We need the link between a valve's plunger and its moulded rubber diaphragm. Datum: the valve's axis at the seat; z points to the plunger.

The rubber round the link is a boss 2.8 across that ends at z = 1.5. At least 0.5 of rubber must stay between metal and seat. The plunger is 5 across, with its end face at z = 2. It has an M2 hole, relieved to 2.3 across for the first 1.6, tapped to 5 deep and drilled to 6.5.

The link pushes with 1.6 N and pulls with 3 N at most, many times an hour, and must not work out of the rubber. Moulding heat reaches it; the liquids do not. Yearly quantity: 870.

At 870 a year a small turned part is cheap, and stainless 303 cuts freely. Rod is turned, threaded and parted in one chucking.

The head, 1.8 across and 0.4 thick, is buried in the rubber from z = 0.6. Behind it the neck narrows to 1.2, so the rubber grips a shoulder of 1.41 mm². The 3 N pull would load that shoulder with 2.1 MPa, so the head is also primed to bond. The neck itself sees only 2.7 MPa.

A collar 2.8 across fills the space from boss to plunger, z = 1.5 to 2, and stops the stem when it is screwed home. The M2 end is 4 long. Its thread starts 1.2 from the collar, within the plunger's relief, and about 2.1 mm of full thread engages: five turns.

The part in FreeCAD (millimetres):

```python
"""Valve stem."""

import FreeCAD as App
import Part
from FreeCAD import Vector

PLUNGER_Z = (2, 22.2)
BOSS_R = 1.4
BOSS_H = 1.5
STEM_HEAD_D, STEM_HEAD_Z, STEM_NECK_D = 1.8, (0.6, 1), 1.2
STEM_THREAD = 2
STEM_L = 4
STEM_CHAMFER = 0.25


def half_section(*points):
    """The outline (radius, z) of a round part."""
    outline = [Vector(x, 0, z) for x, z in points]
    return Part.Face(Part.makePolygon(outline + outline[:1]))


head, neck, r, (under, over), collar = STEM_HEAD_D / 2, STEM_NECK_D / 2, STEM_THREAD / 2, STEM_HEAD_Z, PLUNGER_Z[0]
top = collar + STEM_L
stem = half_section((0, under), (head, under), (head, over), (neck, over), (neck, BOSS_H), (BOSS_R, BOSS_H), (BOSS_R, collar), (r, collar),
                    (r, top - STEM_CHAMFER), (r - STEM_CHAMFER, top), (0, top)).revolve(Vector(0, 0, 0), Vector(0, 0, 1), 360)

result = stem
Part.show(result)
```
